This tube houses the soft pulsing valve of a pool cleaner. Measure z up its axis from the lower end. All sizes are diameters in mm unless named.

- Frame socket: bore 48.4 at z 15. A ledge of bore 45.2 lies at z 7 to 10, with two opposite 76° gaps; under it are stops and 0.7 barbs for a quarter turn.
- Frame collar, through which the tube is lowered: bore 58.8 at z 161.
- Valve: its flange bears on z 0; seal rings of 40.2 at z 4, 8 and 12. Keep 46 clear above z 60.
- Outlet pipe: flange on z 199, spigot 50, O-ring 46 x 2.5 at z 190.5, two opposite keys 8 wide and 3 deep.
- Union nut: pitch diameter 56.8, pitch 3, right hand, z 183.5 to 195.5.

It carries a 100 N pull, 5 N m of tightening and 0.3 bar of suction, in chlorinated water. Once in, it stays in.

A long, stiff, precise tube in pool water suits moulded ABS. Split halves form the lugs and the outside thread; one long core from the top forms the bore, which therefore widens upward, from 48 mm at z 54 to 50.6 at the seal. The barrel's wall is about 4 mm.

Two lugs, 70° long and 47.6 mm across, pass the gaps and turn under the ledge. They bear on about 68 mm², so 100 N gives 1.5 MPa. The barrel grows to 58.6 mm at most, and so passes the collar.

The lower mouth is 39.2 mm, which squeezes the valve's rings by about 0.4 mm a side.

At the top, two notches take the pipe's keys. Their edges would cut the O-ring on its way in, so the bore is relieved there to 51.9 mm. A cone below the notches then closes the ring down to its seat.

CAD program (FreeCAD, mm):

```python
"""Chamber. Its lower end is z 0. Names that end in _S, and the two ends of RING_THREAD, are stations along the axis: z + 16."""

import math
import FreeCAD as App
import Part
from FreeCAD import Vector

DRAFT = 1
SLIP = 0.2  # play a side between mouldings that slide together
NOSE_S = 16
SOCKET_S = 31
RING_S = 199
PIPE_S = 215
RING_THREAD = (28.4, 199.5, 211.5)
PITCH, ENGAGE, FLANK_ANGLE, BACKLASH, TIP_PLAY = 3, 1.5, 30, 0.3, 0.25
FACE_DRAFT = 8  # of ring faces that split halves form
BAYONET_S = 23
BAYONET_T = 3
NECK_R = 22.4
LUG_R = 23.8
LUG_ARC = 70
NOSE_R, BARREL_R, BARREL_TOP_R = 24, 28, 29.3
MOUTH_R, KNEE_BORE_R, TOP_BORE_R = 19.6, 24, 25.3
RELIEVED_R, LEAD_IN_L = 25.95, 2.5  # the O-ring clears the key notches, and meets the bore on an unbroken cone below them
KNEE_S, HEEL_PAD_S, SEAM_S = 70, 78, 88
KEY_W = 8
KEY_H = 3
INLET_L = 21

ORIGIN, AXIS = Vector(0, 0, 0), Vector(0, 0, 1)


def lean(length, angle=DRAFT):
    """What a drafted wall gives way over that length."""
    return length * math.tan(math.radians(angle))


def outline(corners):
    """A polygon on the XZ plane; a corner with a third number is rounded by it."""
    points = [Vector(c[0], 0, c[1]) for c in corners]
    arcs, ends = [], []
    for i, corner in enumerate(corners):
        p = points[i]
        if len(corner) < 3:
            arcs.append(None)
            ends.append((p, p))
            continue
        radius = corner[2]
        u = (points[i - 1] - p).normalize()
        v = (points[(i + 1) % len(points)] - p).normalize()
        half = u.getAngle(v) / 2
        reach = radius / math.tan(half)
        start, end = p + u * reach, p + v * reach
        middle = p + (u + v).normalize() * (radius / math.sin(half) - radius)
        arcs.append(Part.Arc(start, middle, end).toShape())
        ends.append((start, end))
    edges = []
    for i, arc in enumerate(arcs):
        if arc:
            edges.append(arc)
        edges.append(Part.LineSegment(ends[i][1], ends[(i + 1) % len(ends)][0]).toShape())
    return Part.Face(Part.Wire(edges))


def root_r(thread):
    """The core of a male thread."""
    return thread[0] - ENGAGE / 2 - TIP_PLAY


def make_turns(thread, station, width, tip, shift=0):
    """Turns of a thread's section, of that width on the pitch radius, for a piece whose origin is at that station."""
    r, first, last = thread
    half = [(x, width / 2 - lean(x - r, FLANK_ANGLE)) for x in (root_r(thread) - 0.1, tip)]
    section = outline(half + [(x, -h) for x, h in reversed(half)])
    helix = Part.Wire(Part.makeHelix(PITCH, PITCH, r))
    turn = helix.makePipeShell([section.OuterWire], True, True).rotated(ORIGIN, AXIS, 90)
    return [turn.translated(Vector(0, 0, first - station + shift + k * PITCH)) for k in range(-1, round((last - first) / PITCH + 0.1) + 1)]


def make_male_thread(thread, station):
    """Its lower flank bears on the tightened nut's thread; it runs out at both ends."""
    r, first, last = thread
    core, crest, low, high = root_r(thread) - 0.2, r + ENGAGE / 2, first - station, last - station
    turns = make_turns(thread, station, (PITCH - BACKLASH) / 2, crest, -BACKLASH / 2)
    envelope = outline(to_axis([(core, low), (crest + 0.3, low + 1.8), (crest + 0.3, high - 0.8), (core, high + 1.2)])).revolve(ORIGIN, AXIS, 360)
    return turns[0].multiFuse(turns[1:]).common(envelope)


def bayonet_face(r):
    """Station at which lugs and ledges bear on each other."""
    return BAYONET_S - lean(r - NECK_R, FACE_DRAFT)


def make_sectors(corners, start, arc):
    """Two opposite parts of a ring about Z, from its section."""
    sector = outline(corners).revolve(ORIGIN, AXIS, arc)
    return [sector.rotated(ORIGIN, AXIS, angle) for angle in (start, start + 180)]


def to_axis(points):
    """Closes a half section along the axis."""
    return [(0, points[0][1]), *points, (0, points[-1][1])]


CHAMBER_L = PIPE_S - NOSE_S
NOTCH_Z = CHAMBER_L - KEY_H - SLIP
CHAMBER_BORE = [(MOUTH_R, 0), (MOUTH_R + SLIP, INLET_L - 3), (KNEE_BORE_R, KNEE_S - NOSE_S, 100), (TOP_BORE_R, NOTCH_Z - 0.3 - LEAD_IN_L),
                (RELIEVED_R, NOTCH_Z - 0.3), (RELIEVED_R + 0.05, CHAMBER_L)]

neck, barrel, root = BAYONET_S + BAYONET_T + 0.05 - NOSE_S, RING_S - 2 - NOSE_S, root_r(RING_THREAD)
seam = SEAM_S - NOSE_S
chamber = outline(to_axis([(NECK_R, 0), (NECK_R, neck), (LUG_R, neck + lean(LUG_R - NECK_R, FACE_DRAFT)), (NOSE_R, SOCKET_S - NOSE_S + 1), (BARREL_R, KNEE_S - NOSE_S, 100),
                           (BARREL_R + 0.3, seam), (BARREL_R + 0.05, seam + 0.1),
                           (BARREL_TOP_R, barrel), (root, barrel + 1), (root, CHAMBER_L),
                           (TOP_BORE_R, CHAMBER_L - lean(root - TOP_BORE_R, FACE_DRAFT))])).revolve(ORIGIN, AXIS, 360)
# bayonet lugs
lug = [(NECK_R - 1, 0), (LUG_R - 0.5, 0), (LUG_R, 0.5), *[(r, bayonet_face(r) - NOSE_S) for r in (LUG_R, NECK_R - 1)]]
lugs = make_sectors(lug, 90 - LUG_ARC / 2, LUG_ARC)
# low pad on the barrel's -X side, which faces down in use; it ends at the seam round the barrel
pad = Part.makeCylinder(BARREL_R - 0.9, SEAM_S - HEEL_PAD_S - 0.1, Vector(-2, 0, HEEL_PAD_S - NOSE_S))
chamber = chamber.multiFuse([*lugs, pad]).removeSplitter()
chamber = chamber.fuse(make_male_thread(RING_THREAD, NOSE_S))
chamber = chamber.cut(outline(to_axis(CHAMBER_BORE)).revolve(ORIGIN, AXIS, 360))
# notches for the outer pipe's keys
notch_w, notch_h = KEY_W + 2 * SLIP, 2 * (CHAMBER_L - NOTCH_Z)
for x in (root, -root):
    chamber = chamber.cut(Part.makeBox(10, notch_w, notch_h, Vector(x - 5, -notch_w / 2, NOTCH_Z)))

result = chamber
Part.show(result)
```
